Under a quadcopter's lowest deck, one bracket carries a camera and an ultrasonic rangefinder, both looking at the floor; 200 are needed a year. With the deck's centre as origin, it bolts up against the deck with M3 on a 30.5 mm square; the 25 × 24 mm camera board lies under it on M2 × 4 screws at x = ±10.5, y = -2.5 and 10, and on the board's back a ribbon socket, 20.5 mm wide and 2.4 mm high, reaches from y = -12 to -6.6, with its 16 mm ribbon leaving toward -y. The rangefinder's two cans, 16 mm across and 12 mm long, sit at x = ±13, y = 46, beyond the deck's edge at y = 34.5, and should look out level with the lens, 6 mm below the bracket.

Loads are small here; the work is in making room. I print a flat PETG plate, 3.6 mm thick, on its camera face, so everything that stands up or sinks in is open at the top.

The M2 nuts drop into pockets 2.4 mm deep, which keep them from turning, so no one has to hold a nut with a spanner. The 1.2 mm left under each nut suits a 4 mm screw through the 1 mm camera board.

A gap 21.6 mm wide, open toward -y from y = -6.2, lets the ribbon socket and ribbon through. There is also a 12 × 14 mm window behind the camera.

A 24 mm neck runs back to two collars, which clear the deck's edge by 1.5 mm. They stand 2.4 mm above the plate, 6 mm in all, so a 12 mm can comes out 6 mm below, level with the lens. Their bores are 16.4 mm, for bonding the cans.

The part in CadQuery (millimetres):

```python
"""Camera holder. Carries the camera, and behind it the rangefinder.
x and y run from the deck's centre; z = 0 is the camera face, 3.6 mm under the deck"""

import math

import cadquery as cq

PLAY = 0.2                      # in printed holes
M3_HOLE = 3.2
M2_HOLE = 2.2
M3_WIDE, M2_WIDE = M3_HOLE + PLAY, M2_HOLE + PLAY       # printed
BOARD_PATTERN = 30.5                        # standard square of power boards
HOLDER_T, COLLAR_H, NUT_POCKET = 3.6, 2.4, 2.4
LENS_Y = -2.5
CAMERA_HOLES = [(x, LENS_Y + y) for x in (-10.5, 10.5) for y in (0, 12.5)]      # standard 21 x 12.5
SONAR_Y, SONAR_PITCH, SONAR_CAN = 46, 26, 16


def four(x, y):
    return [(x, y), (-x, y), (-x, -y), (x, -y)]


BOARD_HOLES = four(BOARD_PATTERN / 2, BOARD_PATTERN / 2)
TRANSDUCERS = [(s * SONAR_PITCH / 2, SONAR_Y) for s in (1, -1)]

window = (
    cq.Workplane("XY", origin=(0, 5, 0))
    .rect(12, 14)
    .extrude(HOLDER_T)
    .edges("|Z")
    .fillet(2)
)

holder = (
    cq.Workplane("XY")
    .rect(40, 40)
    .extrude(HOLDER_T)
    .moveTo(0, 30)
    .rect(24, 20)
    .extrude(HOLDER_T)
    .moveTo(0, SONAR_Y)
    .slot2D(SONAR_PITCH + SONAR_CAN + 5, SONAR_CAN + 5)
    .extrude(HOLDER_T)
    .moveTo(0, -6.2 - 20 / 2)           # way out for the ribbon
    .rect(21.6, 20)
    .cutThruAll()
    # the plate's outer corners, and where the neck meets it
    .edges("|Z")
    .filter(lambda e: abs(e.Center().x) > 11 and abs(e.Center().y) < 21)
    .fillet(3)
    .cut(window)
)

holder = (
    holder.copyWorkplane(cq.Workplane("XY"))
    .pushPoints(TRANSDUCERS)
    .circle(SONAR_CAN / 2 + 2)
    .extrude(HOLDER_T + COLLAR_H)
    .pushPoints(TRANSDUCERS)
    .circle(SONAR_CAN / 2 + PLAY)
    .cutThruAll()
    .pushPoints(BOARD_HOLES)
    .circle(M3_WIDE / 2)
    .cutThruAll()
    .pushPoints(CAMERA_HOLES)
    .circle(M2_WIDE / 2)
    .cutThruAll()
    # pockets for the M2 nuts
    .copyWorkplane(cq.Workplane("XY", origin=(0, 0, HOLDER_T)))
    .pushPoints(CAMERA_HOLES)
    .polygon(6, 2 * 2.15 / math.cos(math.pi / 6))
    .cutBlind(-NUT_POCKET)
)

result = holder
```
